This plate closes one head of a small diaphragm vacuum pump and carries its valve seats. Datum: the case's face, z outward, centred on the 29 mm bore.

- **Case:** 3 mm drillings at (−18.4, 0), suction, and (18.4, 0), exhaust. Peg holes 2.2 mm wide, 2.8 deep, at (±19.5, 11).
- **Diaphragm:** its bead, 1.2 mm wide on a 16.2 mm radius and looped round both drillings, is 2 mm high and must be squeezed to 1.5. At the top of the stroke its fold reaches 3.9 mm, and its 18 mm clamp disc 5.3 mm, narrowing there to 9 mm.
- **Flap sheet, on top:** 43.7 × 11.2 mm, squeezed to 1.7 mm, with 2.1 mm holes at (−10, 5) and (16.5, 5). Flaps cover ports at x = −18.4 and 8; air returns at −8 and 18.4.
- **Head:** a flat plate, four M3 screws on a 29 mm square, 830 N each.

Keep dead volume minimal. Allow 80 °C. 3,000 a year.

Dead volume decides how deep a vacuum the pump reaches, so the underside copies what moves below it: 0.1 mm off the fold and 0.3 mm off the disc. Such a shape, with seats and pegs on both sides, is a moulding. PPS-GF40 stays stiff at 80 °C.

The seats lie 7 mm up, which leaves 1.4 mm of roof over the disc. The bead's groove is 1.5 mm deep, and the rim outside it lies on the case, so the screws can't crush the rubber.

The same holds on top. Four 7.2 mm stops round the screws and two 2 mm ribs rise to 8.7 mm and carry the head. With about 50 mm² to each screw, 830 N gives 17 MPa. The flap sheet gets exactly its 1.7 mm.

Both case pegs sit on one side of the centre line, so the plate can't go on with suction and exhaust swapped. Walls and holes have draft, and two blind holes core out thick places.

The model, in CadQuery:

```python
"""Valve plate. It lies on the case with its whole rim and bears the head on four stops and two ribs, so the screws' force passes both rubbers by."""

import math
import cadquery as cq

M2, M2_5, M3, M4, M6 = (2, 0.4), (2.5, 0.45), (3, 0.5), (4, 0.7), (6, 1)
CLEAR = {M2: 2.2, M2_5: 2.7, M3: 3.4, M4: 4.5, M6: 6.5}
BEAD_W = 1.2
CASE_L = 38
CASE_H = 37
HEAD_SCREW_SQUARE = 29
TRANSFER_X = 18.4
TRANSFER_D = 3
PEGS = [(-19.5, 11), (19.5, 11)]
SHEET_PEGS = [(-10, 5), (16.5, 5)]
PEG_D = 2
PEG_H = 2.8
THROW, ROD_L = 2, 19.1
DISC_D = 18
DISC_T = 2
DISC_TOP_D = 9
DISC_EDGE = (0.5, 0.9)
DIAPHRAGM_T = 0.9  # web of 70 Shore A
DIAPHRAGM_HUB_FITTED = 1.2
RIM_R = 16.2
RIM_FITTED = 1.5
RIM_PLAY = (0.1, 0.7)
CHAMBER_GAP, CHAMBER_FOLD = 0.3, (10.85, -0.1, 4.1)  # the arc over the convolution at the top of the stroke: its centre and radius
VALVE_PLATE_X, VALVE_PLATE_BASE, VALVE_PLATE_T, VALVE_PLATE_DOME = (-23.5, 23), 3.6, 7, (17, 9)
HEAD_W = CASE_H - 0.2
HEAD_END_W = 16
HEAD_R = 3
STOP_D, STOP_RIB_W, CORING, CORING_D, CORING_H = 7.2, 2, [(-20, 5.7), (20, 5.7)], 3, 2.6
FLAP_PORT_X = 8
FLAP_W = 4.6
FLAP_SLOT = 0.7
FLAP_FITTED = 1.7
FLAP_SHEET_Y = 7


def square(side):
    """The corners of a centred square."""
    return [(x * side / 2, y * side / 2) for x, y in ((1, 1), (-1, 1), (-1, -1), (1, -1))]


def cones(points, z, bottom_r, top_r, height):
    """Upright cones that stand at these points on the height z."""
    cone = cq.Solid.makeCone(bottom_r, top_r, height)
    return cq.Workplane("XY", origin=(0, 0, z)).pushPoints(points).eachpoint(lambda loc: cone.moved(loc), True)


TRANSFERS = [(-TRANSFER_X, 0), (TRANSFER_X, 0)]
H_HEAD = VALVE_PLATE_T + FLAP_FITTED


def rim_groove(outside, inside):
    """The diaphragm's bead and its two rings round the case's drillings, with this much room beside them."""
    rings = cq.Workplane("XY").pushPoints(TRANSFERS).circle(TRANSFER_X - RIM_R + BEAD_W / 2 + outside).extrude(RIM_FITTED)
    core = cq.Workplane("XY").circle(RIM_R - BEAD_W / 2 - inside).extrude(RIM_FITTED)
    return cq.Workplane("XY").circle(RIM_R + BEAD_W / 2 + outside).extrude(RIM_FITTED).union(rings).cut(core)


def chamber():
    """The pumping chamber follows convolution and clamp disc at the top of the stroke, to keep the dead room small."""
    top, side, lip = THROW + ROD_L - CASE_L / 2 + DIAPHRAGM_HUB_FITTED + CHAMBER_GAP, DISC_D / 2 + CHAMBER_GAP, DIAPHRAGM_T + 0.1
    x, z, radius = CHAMBER_FOLD
    foot, groove = (x + math.sqrt(radius ** 2 - (lip - z) ** 2), lip), RIM_R - BEAD_W / 2
    middle = (math.pi / 2 + math.asin((lip - z) / radius)) / 2
    return (
        cq.Workplane("XZ")
        .moveTo(x, z + radius)
        .threePointArc((x + radius * math.cos(middle), z + radius * math.sin(middle)), foot)
        .lineTo(groove, lip)
        .lineTo(groove, 0)
        .lineTo(0, 0)
        .lineTo(0, top + DISC_T)
        .lineTo(DISC_TOP_D / 2, top + DISC_T)
        .lineTo(side, top + DISC_EDGE[1] + 0.2)
        .lineTo(side + 0.2, top + CHAMBER_GAP)
        .close()
        .revolve(360, (0, 0, 0), (0, 1, 0))
    )


def valve_plate_hollow():
    """The chamber, the groove that holds the diaphragm's bead, and the coring under the flaps' seats."""
    return (
        chamber()
        .union(rim_groove(RIM_PLAY[1], RIM_PLAY[0]))
        .union(cones(CORING, 0, CORING_D / 2, CORING_D / 2 - 0.1, CORING_H))
    )


def head_outline(ends):
    """The octagon of valve plate and head."""
    half = [(ends[1], HEAD_END_W / 2), (HEAD_W / 2, HEAD_W / 2), (-HEAD_W / 2, HEAD_W / 2), (ends[0], HEAD_END_W / 2)]
    points = half + [(x, -y) for x, y in half[::-1]]
    return cq.Sketch().polygon(points + points[:1]).vertices().fillet(HEAD_R)


def flap_sheet_outline(margin=0):
    side, end = FLAP_W / 2 + FLAP_SLOT + BEAD_W + margin, TRANSFER_X + TRANSFER_D / 2 + BEAD_W + margin
    length, width = TRANSFER_X + side + end, side + FLAP_SHEET_Y + margin
    return (
        cq.Sketch()
        .push([(-TRANSFER_X - side + length / 2, -side + width / 2)])
        .rect(length, width)
        .reset()
        .vertices()
        .fillet(2 * BEAD_W + margin)
    )


hollow = valve_plate_hollow()
stops = (
    cq.Sketch()
    .push(square(HEAD_SCREW_SQUARE))
    .circle(STOP_D / 2)
    .reset()
    .push([(0, -HEAD_SCREW_SQUARE / 2), (0, HEAD_SCREW_SQUARE / 2)])
    .rect(HEAD_SCREW_SQUARE, STOP_RIB_W)
    .reset()
    .clean()
)
plate = (
    cq.Workplane("XY")
    .placeSketch(head_outline(VALVE_PLATE_X))
    .extrude(VALVE_PLATE_BASE, taper=1)
    .union(cones([(0, 0)], VALVE_PLATE_BASE, *VALVE_PLATE_DOME, VALVE_PLATE_T - VALVE_PLATE_BASE))
    .union(cq.Workplane("XY").placeSketch(flap_sheet_outline(0.4)).extrude(VALVE_PLATE_T, taper=1))  # the flaps' seats
    .union(cq.Workplane("XY").placeSketch(stops).extrude(H_HEAD, taper=0.6))
    .cut(cones(square(HEAD_SCREW_SQUARE), 0, CLEAR[M3] / 2 - 0.1, CLEAR[M3] / 2, H_HEAD))
    .cut(cones([*TRANSFERS, (-FLAP_PORT_X, 0), (FLAP_PORT_X, 0)], 0, TRANSFER_D / 2 - 0.1, TRANSFER_D / 2, VALVE_PLATE_T))
    .cut(hollow)
    # both on one side, so that inlet and outlet can't change places
    .union(cones(PEGS, 0.5 - PEG_H, PEG_D / 2 - 0.1, PEG_D / 2, PEG_H - 0.5))
    .union(cones(SHEET_PEGS, VALVE_PLATE_T, PEG_D / 2, PEG_D / 2 - 0.1, FLAP_FITTED - 0.2))
)

result = plate
```
